This link carries the robot's wrist; 300 a year. Datum: the wrist axis (y), x toward the elbow.

At x = 140 it bolts to the roll reducer's output: rim 54, twelve M3 on a 40 circle, peak 37 N m. The reducer's 80 flange is fixed to the elbow, whose face is at x = 160. A 13.5 mm harness comes through the centre, held by a bush 21 square and 4 thick, in front of a sleeve's flange, 30 × 2, on the output face.

The wrist is 72 wide and reaches back to x = 55 as it turns. On the -y side its reducer needs a 52 H7 seat at y = -43 and M3 threads on a 63 circle. On the +y side a hollow stub needs a 38 seat at y = 43 and six M3 on a 46 circle. The wrist motor, 40 square, lies across at x = 90, from y = -37 to 50, its plate on M3 at (90 ± 10, ±27). Its plugs stand 12 mm out toward the elbow.

Both sides get screwed covers. Two M10×1 air unions go on top. On the +y deck an M5 at (71, -28.5) holds the clip for the leads of the tool flange's motor (J6). For zeroing, a 5 mm gauge pin passes through the +y prong at (33, 0) into the wrist, and a 4 mm blade lies in a notch in the rear rim, on its +y side. Payload: 3 kg, 85 mm beyond the wrist axis.

I make this a sand casting in A356, heat-treated to T6. It is a hollow box that ends in a fork, and milling that from solid would waste most of the block.

The prongs stand 75 mm apart, 1.5 mm clear of the wrist on each side. The gap ends at x = 62, clear of the wrist as it turns. Their outer faces are at ±50, and pockets go down to decks at ±43, where reducer, stub and motor plate sit. The motor is longer than the gap, so it passes windows in both sides.

The roll output's screws can be driven only from the front. A 50 mm hole in the wall behind the gap lets a long key through, and takes a screwed lid. At 37 N m each M3 carries 37 / 0.020 / 12 = 154 N, which friction under a tight screw holds easily.

The rear end is round, R 45.8, and stops 1 mm short of the elbow. A square pocket keeps the harness bush from turning. Walls are about 5 mm, and spot faces on top seat the air unions.

CAD program (build123d, mm):

```python
"""Forearm."""

import math
from typing import NamedTuple
from build123d import *

FOREARM = 260
DRAFT = 1
STOCK = 2
LEAD_IN = 0.5
ZERO_NOTCH = (4, 2.5, 4)
ZERO_PIN = 5
WRIST_CLIP_AT = (71, -28.5)
BUSH = (21, 4)
BUSH_NECK = (16.5, 6.5)
NOSE_X = -100
FORE_R, FORE_HIGH, FORE_KNEE, FORE_END, ROOT_R, ROOT_X = 40, 46.5, 88, 141, 45.8, FOREARM + NOSE_X - 1
FORE_IN, FORE_DECK, FORE_HALF, FORE_GAP_X, FORE_WALL = 37.5, 43, 50, 62, 5
FORE_COVER_REAR = (133, 39)
AIR_OUTLETS = [(93, -16), (93, 16)]
UNION = (10, 1, 7.5, 21.5)
WRIST_HALF = 36


class Reducer(NamedTuple):
    """z runs toward the output, from the flange's face on the input side."""
    size: int
    ratio: int
    flange: float
    thick: float
    circle: float
    count: int
    screw: int
    body: float
    back: float  # length of the body behind the flange
    face: float  # z of the output's face
    out: float
    out_circle: float
    out_count: int
    out_screw: int
    seal: float  # bore of the O-ring in the output's face
    shaft: float
    end: float  # of the input shaft, behind the flange
    bore: float
    rated: float
    peak: float
    grams: tuple  # housing, flexspline with output, wave generator


class Belt(NamedTuple):
    pitch: int
    width: float
    teeth: int
    driver: int
    driven: int
    level: float  # its middle, behind the reducer's flange


class Stub(NamedTuple):
    """A hollow stub and its bearing; y of the deck that it is screwed to, and of the side of the link that it carries."""
    journal: float
    bearing: float
    pilot: float
    circle: float
    screw: int
    bore: float
    deck: float
    link: float
    boss: float
    play: float  # of its pilot


R1 = Reducer(25, 80, 110, 9, 102, 12, 4, 90, 26.5, 21, 76, 57, 12, 4, 67, 42, 33.5, 29, 63, 137, (920, 350, 380))
R4 = Reducer(17, 100, 80, 7, 74, 12, 3, 64, 16, 20, 54, 40, 12, 3, 47, 32, 20, 19, 16, 37, (360, 130, 170))  # of the flat series
R5 = Reducer(14, 80, 70, 7, 63, 12, 3, 52, 2, 21, 40, 24, 8, 3, 31, 8, 11.5, 0, 7.8, 23, (310, 95, 65))
B5 = Belt(3, 6, 84, 24, 24, 7)
OUT_PILOT = 2
FIT = 0.02
PRESS = 0.02
S5 = Stub(25, 37, 38, 46, 3, 19, FORE_DECK, WRIST_HALF, 13, FIT)
CENTRE_PIN = (8, 12)  # pressed into a link (P7); its other half slides into the solid output (F7)
PITCH = {3: 0.5, 4: 0.7, 5: 0.8, 6: 1, 8: 1.25, 10: 1.5}
CLEAR = {3: 3.4, 4: 4.5, 5: 5.5, 6: 6.6, 8: 9}
WAYS = {"+X": (1, 0, 0), "-X": (-1, 0, 0), "+Y": (0, 1, 0), "-Y": (0, -1, 0), "+Z": (0, 0, 1), "-Z": (0, 0, -1)}


def plane(axis, level):
    """The sketch plane across an axis: its coordinates are (y, z), (x, z) or (x, y)."""
    return {"X": Plane.YZ.offset(level), "Y": Plane.XZ.offset(-level), "Z": Plane.XY.offset(level)}[axis]


def point(axis, level, at):
    return plane(axis, level).from_local_coords(at)


def facing(side, at, toward=None):
    """A place whose z looks toward that side."""
    return Plane(at, x_dir=WAYS[toward or ("+Y" if side[1] == "X" else "+X")], z_dir=WAYS[side]).location


def ring(circle, count, start=0, centre=(0, 0)):
    return [polar(circle / 2, start + 360 * k / count, centre) for k in range(count)]


def polar(radius, angle, centre=(0, 0)):
    return centre[0] + radius * math.cos(math.radians(angle)), centre[1] + radius * math.sin(math.radians(angle))


def corners(u, v, centre=(0, 0)):
    return [(centre[0] + a * u, centre[1] + b * v) for a, b in ((1, 1), (-1, 1), (-1, -1), (1, -1))]


def rounded(*points):
    """A polygon of (u, v) or (u, v, corner radius)."""
    with BuildSketch() as outline:
        Polygon(*[p[:2] for p in points], align=None)
        for p in points:
            if len(p) > 2:
                fillet(outline.vertices().sort_by_distance((*p[:2], 0))[0], p[2])
    return outline.sketch


def oblong(u0, u1, v0, v1, radius=0):
    return rounded(*[(u, v, radius) if radius else (u, v) for u, v in ((u0, v0), (u1, v0), (u1, v1), (u0, v1))])


def slab(width, length, radius):
    return oblong(-width / 2, width / 2, -length / 2, length / 2, radius)


def disc(d, centre=(0, 0)):
    with BuildSketch() as outline:
        with Locations(centre):
            Circle(d / 2)
    return outline.sketch


def slot(centre, travel, width, angle=0):
    with BuildSketch() as outline:
        with Locations(centre):
            SlotCenterToCenter(travel, width, rotation=angle)
    return outline.sketch


def pad(outline, axis, start, end, taper=0, mode=Mode.ADD):
    """Extrudes an outline along an axis of the part in hand; with a taper it narrows from the start."""
    way = Vector(WAYS["+" + axis]) * (1 if end > start else -1)
    faces = [face if face.normal_at().dot(way) > 0 else -face for face in (plane(axis, start) * outline).faces()]
    return extrude(faces, abs(end - start), taper=taper, mode=mode)


def pad_both(outline, axis, half, mode=Mode.ADD):
    """A shape with draft to both sides of the parting."""
    with BuildPart() as both:
        pad(outline, axis, 0, half, DRAFT)
        pad(outline, axis, 0, -half, DRAFT)
    return add(both.part, mode=mode)


def trim(outline, axis, half, stock):
    """Ends the part in hand at its machined faces; with stock, that far beyond them and with draft."""
    if stock:
        with BuildSketch() as raw:
            offset(outline, stock + half * math.tan(math.radians(DRAFT)), kind=Kind.INTERSECTION)
        pad_both(raw.sketch, axis, half, Mode.INTERSECT)
    else:
        pad(outline, axis, -half, half, mode=Mode.INTERSECT)


def turned(profile, axis=Axis.Z, mode=Mode.ADD):
    """Revolves a profile of (r, z)."""
    return revolve((Plane.XZ * rounded(*profile)).faces(), axis, mode=mode)


class Holes(NamedTuple):
    """Like holes that are cut from one side, their mouths at a level. kind: drill, tap, ream, pocket (flat floor) or seat (bored H7, with a lead-in)."""
    side: str
    level: float
    points: list
    d: float
    depth: float
    kind: str = "drill"
    fine: float = 0

    def pitch(self):
        return self.fine or PITCH[self.d]

    def places(self, lift=0):
        return [facing(self.side, point(self.side[1], self.level, at)) * Pos(0, 0, lift) for at in self.points]

    def drilled(self):
        """Diameter and full depth of the drill."""
        if self.kind == "tap":
            return round(round((self.d - self.pitch()) * 10 + 0.01) / 10, 1), self.depth + 2.5 * self.pitch()
        return (round(self.d - 0.2, 1), self.depth + 1) if self.kind == "ream" else (self.d, self.depth)

    def profile(self):
        r, (drill, deep) = self.d / 2, self.drilled()
        mouth = [(0, 0), (r + LEAD_IN, 0), (r, -LEAD_IN)] if self.kind == "seat" else [(0, 0), (r, 0)]
        pilot = [(drill / 2, -self.depth), (drill / 2, -deep)] if drill < self.d else []
        tip = 0 if self.kind in ("pocket", "seat") else drill / 2 / math.tan(math.radians(70))
        return [*mouth, (r, -self.depth), *pilot, (0, -deep - tip)]


class Pocket(NamedTuple):
    """An outline that is milled from one side, from a level down."""
    side: str
    level: float
    outline: object
    depth: float


def cut(features):
    """Takes holes and pockets out of the part in hand."""
    for feature in features.values():
        if isinstance(feature, Pocket):
            floor = feature.level - feature.depth * sum(WAYS[feature.side])
            pad(feature.outline, feature.side[1], feature.level, floor, mode=Mode.SUBTRACT)
        else:
            with BuildPart() as tool:
                turned(feature.profile())
            add([place * tool.part for place in feature.places()], mode=Mode.SUBTRACT)


def centres(belt):
    """Distance between the pulleys of a belt."""
    a = belt.pitch * (belt.teeth - (belt.driver + belt.driven) / 2) / 4
    return a + math.sqrt(a * a - (belt.pitch * (belt.driven - belt.driver) / math.tau) ** 2 / 2)


def flange_holes(reducer, centre=(0, 0)):
    return ring(reducer.circle, reducer.count, 180 / reducer.count, centre)


def output_holes(reducer, centre=(0, 0)):
    return ring(reducer.out_circle, reducer.out_count, 180 / reducer.out_count, centre)


def stub_holes(stub, centre=(0, 0)):
    return ring(stub.circle, 6, 0, centre)


def output_seat(reducer, side, mouth, face, web, centre=(0, 0)):
    """In a link that hangs on a reducer: room for its body, and the screws' holes. A hollow output is centred by its rim;
    a solid one, on other links, by a pin, whose hole is reamed from the far side."""
    inward = -sum(WAYS[side])
    rim = Holes(side, face - inward * OUT_PILOT, [centre], reducer.out, OUT_PILOT, "seat")
    pinned = {"room for the output": rim._replace(d=reducer.out + 1, kind="pocket"), "centre pin": Holes("+Y", face + web, [centre], CENTRE_PIN[0] - PRESS, web + 0.5, "ream")}
    return {"room for the reducer": Holes(side, mouth, [centre], reducer.body + 2, abs(face - mouth) - OUT_PILOT, "pocket"),
            **({"output pilot": rim} if reducer.bore else pinned),
            "output screws": Holes(side, face, output_holes(reducer, centre), CLEAR[reducer.out_screw], web + STOCK + 0.5)}


def zero_notch(side, level, radius, centre=(0, 0)):
    """In the +y side of a link's rim."""
    (width, depth, length), angle = ZERO_NOTCH, 0 if side[1] == "X" else 90
    return {"zero notch": Pocket(side, level, slot(polar(radius - depth + width, angle, centre), width, width, angle), length)}


J5_ZERO = (33, 0)
J5_MOTOR = (centres(B5), 0)
J4_FACE = FOREARM + NOSE_X - R4.face
J4_WEB = 7.5
SLEEVE_FLANGE = {R1: (40, 2), R4: (30, 2)}


def fore_outline(inset=0, end=FORE_END, corner=3):
    radius, high = FORE_R - inset, FORE_HIGH - inset
    angle = math.degrees(math.atan2(high, FORE_KNEE) + math.acos(radius / math.hypot(high, FORE_KNEE)))
    with BuildSketch() as outline:
        with BuildLine():
            nose = ThreePointArc(polar(radius, angle), (-radius, 0), polar(radius, -angle))
            Polyline(nose @ 1, (FORE_KNEE, -high), (end, -high), (end, high), (FORE_KNEE, high), nose @ 0)
        make_face()
        fillet(outline.vertices().group_by(Axis.X)[-1], corner)
    return outline.sketch


def fore_pocket(d, inset=0):
    front, side, end = 24 - inset, 34.5 - inset, 126 - inset
    return disc(d - 2 * inset) + rounded((0, -front), (60, -side, 20), (end, -side, 6), (end, side, 6), (60, side, 20), (0, front))


J5_PLATE_SCREWS = corners(10, 27, J5_MOTOR)
FORE_POCKETS = {-1: R5.flange + 1, 1: S5.circle + 9}
FORE_COVER_FRONT = [polar(R5.circle / 2, angle) for angle in (105, 255)]
FORE_COVER_SCREWS = FORE_COVER_FRONT + [(FORE_COVER_REAR[0], side * FORE_COVER_REAR[1]) for side in (-1, 1)]
ACCESS_D = 50
ACCESS_SCREWS = corners(22, 22)
FOREARM_CUTS = {
    "belt pocket": Pocket("-Y", -FORE_HALF, fore_pocket(FORE_POCKETS[-1]), FORE_HALF - FORE_DECK),
    "reducer seat": Holes("-Y", -FORE_DECK, [(0, 0)], R5.body, FORE_DECK - FORE_IN + 1, "seat"),
    "reducer screws": Holes("-Y", -FORE_DECK, flange_holes(R5), R5.screw, FORE_DECK - FORE_IN + 1.5, "tap"),
    "motor plate screws": Holes("-Y", -FORE_DECK, J5_PLATE_SCREWS, 3, FORE_DECK - FORE_IN + 1.5, "tap"),
    "near cover screws": Holes("-Y", -FORE_HALF, FORE_COVER_SCREWS[2:], 3, 7, "tap"),
    "cable pocket": Pocket("+Y", FORE_HALF, fore_pocket(FORE_POCKETS[1]), FORE_HALF - FORE_DECK),
    "stub seat": Holes("+Y", FORE_DECK, [(0, 0)], S5.pilot, FORE_DECK - FORE_IN + 1, "seat"),
    "stub screws": Holes("+Y", FORE_DECK, stub_holes(S5), S5.screw, FORE_DECK - FORE_IN + 1.5, "tap"),
    "zero hole": Holes("+Y", FORE_DECK, [polar(*J5_ZERO)], ZERO_PIN, FORE_DECK - FORE_IN + 1, "ream"),
    "clip of the J6 leads": Holes("+Y", FORE_DECK, [WRIST_CLIP_AT], 5, FORE_DECK - FORE_IN + 2, "tap"),
    "far cover screws": Holes("+Y", FORE_HALF, FORE_COVER_SCREWS, 3, 7, "tap"),
    "access cover screws": Holes("-X", FORE_GAP_X, ACCESS_SCREWS, 3, FORE_WALL + 1.5, "tap"),
    "seat of the output screws": Holes("-X", J4_FACE - J4_WEB - STOCK, [(0, 0)], ACCESS_D - 3, STOCK, "pocket"),
    "room for the flange": Holes("+X", ROOT_X, [(0, 0)], R4.flange + 2, R4.thick + 3.5, "pocket"),
    **output_seat(R4, "+X", ROOT_X, J4_FACE, J4_WEB),
    "sleeve flange": Holes("+X", J4_FACE, [(0, 0)], *SLEEVE_FLANGE[R4], "pocket"),
    "seat of the bush": Pocket("+X", J4_FACE - SLEEVE_FLANGE[R4][1], slab(BUSH[0], BUSH[0], 4.5), BUSH[1]),
    "cable bore": Holes("+X", J4_FACE, [(0, 0)], BUSH_NECK[0] + 0.5, J4_WEB + 1, "pocket"),
    **zero_notch("+X", ROOT_X, ROOT_R),
    "air outlet seats": Holes("+Z", FORE_HIGH + 1, AIR_OUTLETS, 18, 2.5, "pocket"),
    "air outlets": Holes("+Z", FORE_HIGH - 1.5, AIR_OUTLETS, UNION[0], FORE_WALL + 3, "tap", UNION[1]),
}


def forearm_body(stock=0):
    with BuildPart() as body:
        pad(fore_outline(end=FORE_END + 0.8), "Y", -FORE_HALF - 5, FORE_HALF + 5)
        pad_both(oblong(-FOREARM, FORE_END + 0.4, -FOREARM, FOREARM), "Z", FORE_HIGH + 1, Mode.INTERSECT)
        pad(disc(2 * ROOT_R), "X", FORE_END - 4, ROOT_X + 5)
        trim(oblong(-FOREARM, ROOT_X, -FORE_HALF, FORE_HALF), "Z", FORE_HIGH + 1, stock)
    return body.part


def forearm_room(stock=0, reach=5):
    inner = FORE_HIGH - FORE_WALL
    with BuildPart() as room:
        pad(oblong(-FORE_R - reach - 10, FORE_GAP_X, -FORE_IN, FORE_IN, 6), "Z", -FORE_HIGH - reach, FORE_HIGH + reach)
        pad(rounded((FORE_GAP_X + FORE_WALL, 2 - inner, 4), (J4_FACE - J4_WEB, -inner, 4), (J4_FACE - J4_WEB, inner, 4), (FORE_GAP_X + FORE_WALL, inner - 2, 4)),
            "Y", -FORE_IN, FORE_IN)
        pad(oblong(J5_MOTOR[0] - 22, J5_MOTOR[0] + 35, -22, 22, 4), "Y", -FORE_DECK - STOCK, FORE_DECK + STOCK)
        pad(disc(ACCESS_D), "X", FORE_GAP_X - 1, FORE_GAP_X + FORE_WALL + 1)
        if stock:
            pad(disc(ACCESS_D - 4), "X", J4_FACE - J4_WEB - stock, J4_FACE - J4_WEB, mode=Mode.SUBTRACT)
    return room.part


with BuildPart() as forearm:
    add(forearm_body())
    add(forearm_room(), mode=Mode.SUBTRACT)
    cut(FOREARM_CUTS)

result = forearm.part
```
